- Links the shoulder and elbow joints of a robot arm.
- Two sockets face each other on one axis, their mouths 258 mm apart. Each is 84 mm in diameter and 13.5 mm deep.
- From each mouth, at 6.5 mm depth: eight M5 screws come in radially, evenly spaced, and one 6 mm radial pin sits midway between two of them. Both pins lie on the same side. They stand in the link and slide into slots that are open at the mouths.
- An O-ring in each socket's floor, in a groove from 73.2 to 78.8 mm in diameter, must be pressed by the link's end.
- A 6 mm cable bundle runs through the inside.
- Loads: 200 N·m bending at peak, and up to 200 N·m twist when the robot's base joint turns the arm with this link upright and the forearm level. The load hangs up to 0.55 m beyond the far socket, so stiffness counts.
- Outdoors, rain. 20 a year.

Both ends are round and coaxial, so the link is drawn 6061 tube, 88 mm outside and 70 inside, with a spigot turned on each end.

The bore is set by the O-ring: the end face must cover everything from 73.2 mm outward, and 70 does so with 1.6 mm to spare all round. Spigots are 83.9 mm, for about 0.1 mm of play, and 13.3 mm long. That leaves 0.2 mm at the socket's floor, so the 88 mm shoulders seat first.

The spigot's wall is 7 mm, room for 1.4 diameters of M5 thread. Pin holes are a press fit. The screw and pin holes run through into the bore, since a blind hole would cost too much of that thread. Left dry, they would let rain past the O-ring, so the screws go in with sealing thread lock of medium strength, and the pins with retaining compound. The holes are degreased first, and the screws get fresh thread lock each time a joint is opened. At 200 N·m the spigot sees 200,000 / 23,500 = 9 MPa across its holes. As twist, 200 N·m is 200,000 / 42 = 4,800 N round the spigot: 600 N on each of the eight screws, or 42 MPa, before the pin takes its share. The tube bends by 0.0004 rad, or 0.2 mm at 0.55 m beyond it. The twist turns it by 0.0006 rad, or 0.3 mm at 0.55 m from its axis. Paint protects the outside; the fits are masked.

The model, in CadQuery:

```python
"""Upper arm tube. The origin lies midway between the sockets' mouths, z runs along the axis, and both pins stand on the +x side."""

import cadquery as cq

UPPER_ARM = 408
UPPER_D = 88
UPPER_BORE = 70
GRIP = 0.02
SPIGOT_PLAY = 0.09
SPIGOT_GAP = 0.2
LARGE = dict(
    port=75,
    spigot=84, socket=13.5, link_screw=(5, 12), link_n=8, link_at=6.5, link_pin=(6, 12),
)
UPPER_TUBE = UPPER_ARM - 2 * LARGE["port"]

j, half = LARGE, UPPER_TUBE / 2
end, spigot = half + j["socket"] - SPIGOT_GAP, j["spigot"] - SPIGOT_PLAY

tube = (
    cq.Workplane("XY")
    .cylinder(2 * end, spigot / 2)
    .faces("|Z")
    .edges()
    .chamfer(0.8)
    .union(cq.Workplane("XY").cylinder(2 * half, UPPER_D / 2))
    .cut(cq.Workplane("XY").cylinder(2 * end + 2, UPPER_BORE / 2))
)

# The holes run into the bore: thread lock seals the screws, and retaining compound the pins
hole_depth = (j["spigot"] - UPPER_BORE) / 2 + 1
screw_hole = cq.Workplane("YZ").circle(j["link_screw"][0] / 2).extrude(-hole_depth).val()

# Between two screws a radial pin stands in each spigot: it clocks the joint and shares its torque with the screws.
pin_hole = cq.Workplane("YZ").circle((j["link_pin"][0] - GRIP) / 2).extrude(-hole_depth)

for z in (half + j["link_at"], -half - j["link_at"]):
    screw_holes = (
        cq.Workplane("XY", origin=(0, 0, z))
        .polarArray(j["spigot"] / 2, 180 / j["link_n"], 360, j["link_n"])
        .eachpoint(lambda loc: screw_hole.moved(loc), True)
    )
    tube = tube.cut(screw_holes).cut(pin_hole.translate((j["spigot"] / 2, 0, z)))

result = tube
```
